- Swings in a robot's forearm fork and holds the last joint's drive. 400 a year.
- Datum: where the swing axis (y) meets the tool axis (x), in mm.
- Fork: faces at y ±44, closed at x −84. On the far side a boss of radius 37 stands in to y 34. Swing ±125°.
- Near side: bearing 42 × 7 from y −40. Behind it, down to y −30.5, a cable spindle's flange with two dogs, 3.5 across, at radius 18.9. Cables pass inward there.
- Far side: swing reducer's output at y 31.5, 44 across, spigot 18 × 4. On a circle of 30 it has ten places, nine M4 threads and a dowel of 6. Peak 39 N m.
- Front: tool reducer at x 52, flange 79, pilot 58 × 8, eight M3 on 72.5. Peak 33 N m.
- Its motor, 40 square, reaches back to x −50.
- Zero marks: the near cheek has a notch 4 wide in its front end, at z −8, and the tool flange has one in its rim. At zero both line up with one notch in this part's near edge.

The body is a box round a motor with seats on three sides, so I sand-cast it in A356 and mill the seats.

The cast room is 47 mm wide and 44 mm high. It leaves 2 mm round the motor, and 5 mm on the near side where the cables arrive. Outside, the body is 60 mm wide and stays within 63 mm of the swing axis at the rear, well clear of the fork's end at 84. The front flange is 82 mm square with large corners, 3 mm clear of each cheek.

The swing reducer's screws go in from inside the room, before the motor. Each has a sunk seat for a hardened washer and clamps 5 mm of metal. Nine M4 at 4.2 kN hold 9 × 4200 × 0.15 × 0.015 = 85 N m by friction, twice the peak.

The bearing's seat and the output's spigot are bored from the near side in one set-up, so that both ends run in line.

The part in build123d (millimetres):

```python
"""Wrist body."""

import math
from functools import cache
from typing import NamedTuple
from build123d import *

PITCH = {3: 0.5, 4: 0.7, 5: 0.8, 6: 1, 8: 1.25, 10: 1.5, 16: 2}
CLEARANCE = {3: 3.4, 4: 4.5, 5: 5.5, 6: 6.6, 8: 9, 10: 11, 16: 17}
COUNTERBORE = {3: 6.2, 4: 8, 5: 10, 6: 11, 8: 15, 10: 18, 16: 32}
LEAD_IN = 0.5
DOWEL_PRESS = 0.02
NOTCH_W, NOTCH_DEPTH = 4, 4  # a pair of notches lines up at each axis's zero
J5_OUT_D = 44
J5_OUT_PCD = 30
J5_SPIGOT = (18, 4)
J6_CASE_PCD = 72.5
J6_PILOT_D = 58
J6_PILOT_L = 8
WRIST_BEARING = (30, 42, 7)
J5_OUT_Y = 31.5
SPINDLE_FLANGE = 2
SPINDLE_DOG = (18.9, 4)
PRINT_PLAY = 0.5
WRIST_SIDE = [(-57, -26, 11), (0, -33, 60), (24, -33, 14), (42, -39), (42, 39), (24, 33, 14), (0, 33, 60), (-57, 26, 11)]
WRIST_Y, WRIST_BOSS_D, WRIST_BOSS_Y, WRIST_FLANGE, WRIST_FLANGE_X = 30, 54, (-40, 33), (82, 27), (40, 52)
WRIST_ROOM, WRIST_ROOM_X = (-25, 22, 22), -52
J5_OUT_PLACES, J5_WASHER = 10, (8, 4.3, 1)  # a dowel and nine screws on hardened washers: they hold 85 N m by friction alone
WRIST_NOTCH_Z = -8  # one notch in the wrist serves J5 and J6


def near(y, x=0, z=0):
    """Looks toward -y; its sketches are drawn in x and z."""
    return Plane((x, y, z), (1, 0, 0), (0, -1, 0))


def far(y, x=0, z=0):
    return Plane((x, y, z), (1, 0, 0), (0, 1, 0))


def front(x, y=0, z=0):
    """Looks toward +x; its sketches are drawn in y and z."""
    return Plane((x, y, z), (0, 1, 0), (1, 0, 0))


def polar(r, angle):
    return r * math.cos(math.radians(angle)), r * math.sin(math.radians(angle))


def ring(pcd, n, start=0):
    return [polar(pcd / 2, start + 360 * k / n) for k in range(n)]


def oblong(x0, x1, y0, y1, r):
    return [(x0, y0, r), (x1, y0, r), (x1, y1, r), (x0, y1, r)]


def rounded(points):
    """A face within corners (x, y) or (x, y, radius)."""
    ends = []
    for before, here, after in zip(points[-1:] + points[:-1], points, points[1:] + points[:1]):
        p = Vector(*here[:2])
        if len(here) < 3:
            ends.append((p, None, p))
            continue
        a, b = (Vector(*before[:2]) - p).normalized(), (Vector(*after[:2]) - p).normalized()
        half = math.radians(a.get_angle(b)) / 2
        leg = here[2] / math.tan(half)
        ends.append((p + a * leg, p + (a + b).normalized() * (here[2] / math.sin(half) - here[2]), p + b * leg))
    edges = []
    for (start, middle, end), (following, _, _) in zip(ends, ends[1:] + ends[:1]):
        edges += [Edge.make_three_point_arc(start, middle, end)] if middle is not None else []
        edges += [Edge.make_line(end, following)] if (following - end).length > 1e-6 else []
    face = Face(Wire(edges))
    return face if face.normal_at().Z > 0 else -face


def inset(points, by):
    """The corners of the same outline, drawn further in."""
    turn = math.copysign(1, sum(a[0] * b[1] - a[1] * b[0] for a, b in zip(points, points[1:] + points[:1])))
    moved = []
    for before, here, after in zip(points[-1:] + points[:-1], points, points[1:] + points[:1]):
        p = Vector(*here[:2])
        a, b = (p - Vector(*before[:2])).normalized(), (Vector(*after[:2]) - p).normalized()
        p += Vector(-a.Y - b.Y, a.X + b.X) * (turn * by / (1 + a.dot(b)))
        moved.append((p.X, p.Y, *[max(r - math.copysign(1, turn * a.cross(b).Z) * by, 1.5) for r in here[2:]]))
    return moved


def prism(plane, outline, height, draft=0, edge=0, foot=0):
    """An outline drawn out from a plane: draft is how far its sides come in, edge the radius at its far end, foot that at the plane."""
    with BuildPart() as part:
        if draft:
            loft([plane * rounded(outline), plane.offset(height) * rounded(inset(outline, draft))], ruled=True)
        else:
            extrude(plane * rounded(outline), height, dir=plane.z_dir)
        for radius, end in ((edge, height), (foot, 0)):
            if radius:
                fillet([e for e in part.edges() if all(abs(plane.to_local_coords(e @ t).Z - end) < 1e-4 for t in (0, 0.5, 1))], radius)
    return part.part


def turned(section, plane=Plane.XY):
    """A section of (radius, height) or (radius, height, corner radius), turned about a plane's normal."""
    return Solid.revolve(plane * (Plane.XZ * rounded(section)), 360, Axis(plane.origin, plane.z_dir))


def rod(plane, d, length):
    return Solid.make_cylinder(d / 2, length, plane)


class Bore(NamedTuple):
    """A round recess at the origin of a plane that looks out of the metal. A seat is H7 and has a lead-in, unless it is only there to be probed.

    An island, of a diameter and a height, is left standing on its floor.
    """
    name: str
    face: Plane
    d: float
    depth: float
    seat: bool = False
    probed: bool = False
    island: tuple = ()

    def tools(self):
        r, c = self.d / 2, LEAD_IN
        mouth = [(r, -c), (r + c, 0)] if self.seat and not self.probed else [(r, 0)]
        middle = [(0, -self.depth)]
        if self.island:
            d, h = self.island
            middle = [(0, h - self.depth), (d / 2, h - self.depth), (d / 2, -self.depth)]
        return [turned([(0, 0), *middle, (r, -self.depth), *mouth], self.face)]


class Notch(NamedTuple):
    """A zero mark, a weep slot or a keyway. It starts at the origin of a plane that looks out of the metal, and runs out over an edge along the plane's x."""
    name: str
    face: Plane
    length: float
    depth: float = NOTCH_DEPTH

    def tools(self):
        r = NOTCH_W / 2
        return [prism(self.face, oblong(-r, self.length + r, -r, r, r), -self.depth)]


class Holes(NamedTuple):
    """Like holes. depth is that of the full diameter; kind is drill, tap or ream; sink is the depth of a counterbore sink_d across."""
    name: str
    face: Plane
    spots: list
    d: float
    depth: float
    kind: str = "drill"
    through: bool = True
    pitch: float = 0
    sink: float = 0
    sink_d: float = 0
    drilled: float = 0
    point: int = 140

    @property
    def drill_d(self):
        d = self.d - {"drill": 0, "tap": self.pitch, "ream": 0.2}[self.kind]
        return round(d + 0.01, 1) if d <= 13 else round(2 * d) / 2

    @property
    def drill_depth(self):
        return self.drilled or self.depth + (0 if self.through else {"drill": 0, "tap": 3 * self.pitch, "ream": 1}[self.kind])

    def tools(self):
        r, core, deep = self.d / 2, self.drill_d / 2, self.drill_depth
        wall = [(r, -self.depth)] + ([(core, -self.depth), (core, -deep)] if deep > self.depth else [])
        floor = [(0, -deep if self.through else -deep - core / math.tan(math.radians(self.point / 2)))]
        mouth = [(self.sink_d / 2, 0), (self.sink_d / 2, -self.sink), (r, -self.sink)] if self.sink else [(r, 0)]
        tool = turned([(0, 0), *mouth, *wall, *floor])
        return [self.face.location * Pos(u, v) * tool for u, v in self.spots]


def tapped(name, face, spots, m, depth, through=False, pitch=None, drilled=0):
    return Holes(name, face, spots, m, depth, "tap", through, pitch or PITCH[m], drilled=drilled)


def cleared(name, face, spots, m, depth, sink=0):
    return Holes(name, face, spots, CLEARANCE[m], depth, sink=sink, sink_d=COUNTERBORE[m])


def reamed(name, face, spots, d, depth, through=False):
    return Holes(name, face, spots, d, depth, "ream", through)


def machine(*features):
    """Takes the features out of the part that is being built."""
    for feature in features:
        add(feature.tools(), mode=Mode.SUBTRACT)


def blend(radius):
    """Fillets the corners in which the last feature meets the rest of a casting."""
    fillet(edges(Select.NEW), radius)


SPINDLE_SEAT = WRIST_BOSS_Y[0] + WRIST_BEARING[2] + PRINT_PLAY + SPINDLE_FLANGE
(J5_DOWEL, *J5_OUT_SPOTS), J6_CASE_SPOTS = ring(J5_OUT_PCD, J5_OUT_PLACES), ring(J6_CASE_PCD, 8, 22.5)
J5_HEAD_Y = WRIST_ROOM[1] + 4.5
WRIST_CUTS = {
    "near": [Bore("bearing's seat", near(WRIST_BOSS_Y[0]), WRIST_BEARING[1], SPINDLE_SEAT - WRIST_BOSS_Y[0], seat=True),
             Bore("cable's way", near(SPINDLE_SEAT), WRIST_BEARING[1] - 3, WRIST_ROOM[0] - SPINDLE_SEAT + 1.5),
             *[Notch("spindle's dog", Plane((side * SPINDLE_DOG[0], SPINDLE_SEAT, 0), (-side, 0, 0), (0, -1, 0)), 3, SPINDLE_DOG[1]) for side in (1, -1)],
             Bore("J5 output's spigot", near(WRIST_ROOM[1]), J5_SPIGOT[0], J5_OUT_Y - WRIST_ROOM[1], seat=True),  # bored in line with the bearing's seat
             *[Bore("screw's head", near(WRIST_ROOM[1], *spot), J5_WASHER[0] + 0.5, J5_HEAD_Y - WRIST_ROOM[1]) for spot in J5_OUT_SPOTS]],
    "far": [Bore("J5 output's face", far(WRIST_BOSS_Y[1]), J5_OUT_D + 2, WRIST_BOSS_Y[1] - J5_OUT_Y), cleared("J5 output", far(J5_OUT_Y), J5_OUT_SPOTS, 4, J5_OUT_Y - J5_HEAD_Y),
            reamed("J5 output's dowel", far(J5_OUT_Y), [J5_DOWEL], 6 - DOWEL_PRESS, J5_OUT_Y - WRIST_ROOM[1], through=True)],
    "front": [Bore("J6 reducer's seat", front(WRIST_FLANGE_X[1]), J6_PILOT_D, J6_PILOT_L + 0.5, seat=True), tapped("J6 reducer", front(WRIST_FLANGE_X[1]), J6_CASE_SPOTS, 3, 7),
              Notch("J5 and J6 zero", Plane((WRIST_FLANGE_X[1], -WRIST_FLANGE[0] / 2, WRIST_NOTCH_Z), (0, -1, 0), (1, 0, 0)), 4, WRIST_FLANGE_X[1] - WRIST_FLANGE_X[0])]}


@cache
def wrist_casting():
    (side, corner), (back, face), (y0, y1, half) = WRIST_FLANGE, WRIST_FLANGE_X, WRIST_ROOM
    with BuildPart() as wrist:
        add(prism(near(WRIST_Y), WRIST_SIDE, 2 * WRIST_Y))
        fillet([e for e in wrist.edges() if abs(abs(e.center().Y) - WRIST_Y) < 1e-6 and e.center().X < WRIST_SIDE[3][0] - 1], 4)
        add(prism(front(face), oblong(-side / 2, side / 2, -side / 2, side / 2, corner), back - face, edge=2))
        blend(2)
        add(rod(far(WRIST_BOSS_Y[0]), WRIST_BOSS_D, WRIST_BOSS_Y[1] - WRIST_BOSS_Y[0]))
        blend(2)
        add(prism(front(WRIST_ROOM_X), oblong(y0, y1, -half, half, 4), face - WRIST_ROOM_X, foot=3), mode=Mode.SUBTRACT)
    return wrist.part


with BuildPart() as wrist:
    add(wrist_casting())
    for side in WRIST_CUTS.values():
        machine(*side)

result = wrist.part
```
